This spindle carries a 228.6 mm diamond wheel at 2,160 rpm inside a sliding quill. Stations are in mm along the axis, positive toward the wheel.

- Front bearings 7207 (bore 35): inner rings -66 to -49 and -29 to -12, with a spacer between; locknut M35 x 1.5 behind them.
- Front lip seal: 45 diameter, -10 to -3; the ring that holds it ends at 4. Both go on over the nose.
- Tail bearing 6206 (bore 30): -396 to -380, with a 31 long spacer on each side.
- Belt pulley: bore 30, key 8 wide, -447 to -427; nut M30 x 1.5 left-hand behind it.
- Thrust bearing 3003 (bore 17): -484 to -470; cap M12 left-hand behind it.
- Wheel plate: taper 1:5, 35 diameter at station 8, front face at 46; washer 3 thick, nut M20 x 1.5.

Loads: 220 N forward push at the thrust bearing; 13 N m when braking. Coolant reaches the nose. 20 a year.

Runout at the wheel is what matters here; stress is low. Braking with 13 N m gives under 5 MPa of shear even at the key seat.

Coolant at the nose calls for stainless, and the seal's track and the taper call for hardness, so I choose 420 with an induction-hardened nose. The spindle is turned on centres, then bearing seats and taper are ground in one holding, which puts them on one axis. Plain ends would give the centres no seat, so each end has a centre hole of 60 degrees: 2.5 drill and 5.3 mouth in the M12 end, 4 drill and 8.5 mouth in the M20 end. Both mouths lie within the chamfered end faces, which are 9.4 and 17.8 across.

Diameters step down from the nose, so each bearing slides on from the tail: 45 at the seal, 35 at the front pair, 33 between the bearings, 30 at tail bearing and pulley, 17 at the thrust bearing. The 45 step is the front pair's shoulder. A 22 step at -470 takes the feed push. Reliefs at the bearing shoulders let the rings seat square. The front seal goes on lip first, and a 0.5 chamfer on the 45 land would leave a 44 edge that can fold the lip. So the land has a lead-in down to 41.5 diameter, 3 long at 30 degrees to the axis. It starts at station 3, 6 mm clear of the seal.

The taper ends at station 43, 3 mm short of the plate's face, so the nut always pulls the plate tight.

CAD program (build123d, mm):

```python
"""Wheel spindle."""

from math import ceil, radians, sin, tan
from build123d import *

X, Y, Z = Vector(1, 0, 0), Vector(0, 1, 0), Vector(0, 0, 1)
ADD = Mode.ADD
CUT = Mode.SUBTRACT
SLIP, SEAT = 0.02, 0.01  # a keyed hub's fit, and a bearing's seat k5, on the diameter
PITCH, FINE = {3: 0.5, 4: 0.7, 5: 0.8, 6: 1, 8: 1.25, 10: 1.5, 12: 1.75, 16: 2}, 1.5  # ISO 261
NOSE_SEAL = (45, 60, 7)
NOSE_BEARINGS = (-66, -29)
TAIL_BEARING = -396
THRUST_BEARING = -484
B7207 = (35, 72, 17)
B6206 = (30, 62, 16)
B3003 = (17, 35, 14)
TAPER_X, TAPER_D, TAPER_L, TAPER = 8, 35, 35, 1 / 5
WHEEL_BELT_X = -437
SPINDLE_X = (-503, 60)
SPINDLE_D, TAIL_SPACER_L = 33, TAIL_BEARING - WHEEL_BELT_X - 10  # a spacer on each side of the tail bearing gives its ring a full face


def facing(point, way):
    """The plane at point that looks along way; its y is up unless way is upright."""
    way = Vector(way).normalized()
    return Plane(Vector(point), X if abs(way.Z) > 0.999 else Z.cross(way), way)


def closed(arcs):
    """The wire through (start, middle, end) arcs, or single points, with straight lines between."""
    edges = []
    for arc, following in zip(arcs, arcs[1:] + arcs[:1]):
        if len(arc) == 3:
            edges.append(Edge.make_three_point_arc(*arc))
        if (arc[-1] - following[0]).length > 1e-6:
            edges.append(Edge.make_line(arc[-1], following[0]))
    return Wire(edges)


def corner(before, point, after, r):
    if not r:
        return (point,)
    a, b = (before - point).normalized(), (after - point).normalized()
    half = radians(a.get_angle(b)) / 2
    return point + a * (r / tan(half)), point + (a + b).normalized() * (r / sin(half) - r), point + b * (r / tan(half))


def outline(corners):
    """A face from corners (u, v) or (u, v, radius)."""
    points = [Vector(*c[:2]) for c in corners]
    return Face(closed([corner(points[k - 1], points[k], points[(k + 1) % len(points)], sum(c[2:])) for k, c in enumerate(corners)]))


def rect(u, v, r=0):
    return outline([(u[0], v[0], r), (u[1], v[0], r), (u[1], v[1], r), (u[0], v[1], r)])


def disc(d, u=0, v=0):
    return Face(Wire.make_circle(d / 2, Plane((u, v, 0))))


def both(size):
    return -size, size


def prism(faces, axis, span, mode=ADD):
    """Extrudes along X (u, v = y, z), Y (x, z) or Z (x, y) over span."""
    plane = Plane.YZ if axis.X else Plane.XZ if axis.Y else Plane.XY
    faces = faces if isinstance(faces, list) else [faces]
    extrude([Pos(axis * span[0]) * (plane * f) for f in faces], span[1] - span[0], dir=axis, mode=mode)


def boss(d, points, way, length, mode=ADD):
    points = points if isinstance(points, list) else [points]
    extrude([facing(p, way) * disc(d) for p in points], length, dir=way, mode=mode)


def lathe(profile, mode=ADD, place=Location()):
    """Revolves corners (r, z) or (r, z, radius) about the z of place."""
    revolve(place * (Plane.XZ * outline(profile)), Axis(place), mode=mode)


def threaded(d, end, pitch=None):
    """A step of turned that is a thread."""
    return d, end, pitch or PITCH[d]


def stepped(start, steps, edge, side):
    """Corners (r, z) along diameters outside (side 1) or inside (-1), with their edges broken; a thread has a lead, and a relief at its shoulder."""
    lands = []
    for k, (d, end, *pitch) in enumerate(steps):
        walls = [0 <= j < len(steps) and side * (steps[j][0] - d) > -0.1 for j in (k - 1, k + 1)]
        if pitch and any(walls):
            width, root = max(ceil(4 * pitch[0]) / 2, 1.5), d - 1.6 * pitch[0] if side > 0 else d + 0.6
            parts = [(root, start, start + width, 0), (d, start + width, end, pitch[0])] if walls[0] else [(d, start, end - width, pitch[0]), (root, end - width, end, 0)]
        else:
            parts = [(d, start, end, sum(pitch))]
        lands, start = lands + parts, end
    corners = []
    for k, (d, low, high, pitch) in enumerate(lands):
        for j, z, way in ((k - 1, low, 1), (k + 1, high, -1)):
            free = not 0 <= j < len(lands)
            drop = d if free else side * (d - lands[j][0]) / 2
            size = 0.75 * pitch if pitch and side > 0 and drop > pitch else edge if free else min(edge, 0.5) * (drop > 0.9 and not pitch)
            corners += [(d / 2 - side * size, z), (d / 2, z + way * size)][::way] if size else [(d / 2, z)]
    return corners


def turned(start, *steps, bore=0, edge=0.5, place=Location()):
    """Diameters along z: from start, each step is (diameter, where it ends); edge is the chamfer at both ends."""
    end = steps[-1][1]
    inside = stepped(start, [(bore, end)], min(edge, 0.5), -1) if bore else [(0, start), (0, end)]
    lathe(stepped(start, steps, edge, 1) + inside[::-1], place=place)


def key_size(d):
    """DIN 6885: width, height, depth in the shaft and depth in the hub."""
    return next(size for most, size in ((17, (5, 5, 3, 2.3)), (22, (6, 6, 3.5, 2.8)), (30, (8, 7, 4, 3.3)), (38, (10, 8, 5, 3.3))) if d <= most)


def key_seat(d, middle, length):
    width, _, deep, _ = key_size(d)
    prism(rect(both(width / 2), (middle - length / 2, middle + length / 2), width / 2), Y, (d / 2 - deep, d), CUT)


thrust, pulley, tail, nose = THRUST_BEARING + B3003[2], WHEEL_BELT_X - 8, TAIL_BEARING + B6206[2] + TAIL_SPACER_L, NOSE_BEARINGS[1] + B7207[2]
tip = TAPER_X + TAPER_L
with BuildPart() as p:
    turned(
        SPINDLE_X[0], threaded(12, THRUST_BEARING + 0.5), (B3003[0] + SEAT, thrust - 2), (B3003[0] - 0.6, thrust), (22, pulley - 21),  # both threads left-hand
        threaded(30, pulley, FINE), (30 - SLIP, TAIL_BEARING), (B6206[0] + SEAT, tail - 2), (B6206[0] - 0.6, tail), (SPINDLE_D, NOSE_BEARINGS[0] - 12),
        threaded(35, NOSE_BEARINGS[0] + 2, FINE), (B7207[0] + SEAT, nose - 2), (B7207[0] - 0.6, nose), (NOSE_SEAL[0], TAPER_X - 2), (TAPER_D - 1, TAPER_X + 1),  # KM 7 thread
    )
    lathe([(0, TAPER_X), (TAPER_D / 2, TAPER_X), ((TAPER_D - TAPER_L * TAPER) / 2, tip), *stepped(tip - 1, [(TAPER_D, tip), threaded(20, SPINDLE_X[1], FINE)], 0, 1)[2:], (0, SPINDLE_X[1])])  # taper 1:5
    boss(SPINDLE_D, Z * tail, Z, 1)  # the spacer's shoulder keeps a square edge
    key_seat(30, WHEEL_BELT_X + 2, 16)
    r, lead, slope = NOSE_SEAL[0] / 2, TAPER_X - 5, tan(radians(30))
    lathe([(r + slope, lead - 1), (r + slope, lead + 4), (r - 4 * slope, lead + 4)], CUT)  # leads the front seal's lip onto its land: 3 long, down to 41.5
    for z, way, d, mouth in ((SPINDLE_X[0], Z, 2.5, 5.3), (SPINDLE_X[1], -Z, 4, 8.5)):  # centre holes of 60 degrees, for turning and grinding
        lathe([(0, 0), (mouth / 2, 0), (d / 2, (mouth - d) / 2 / slope), (d / 2, 1.55 * d), (0, 1.85 * d)], CUT, facing(Z * z, way).location)

result = p.part
```
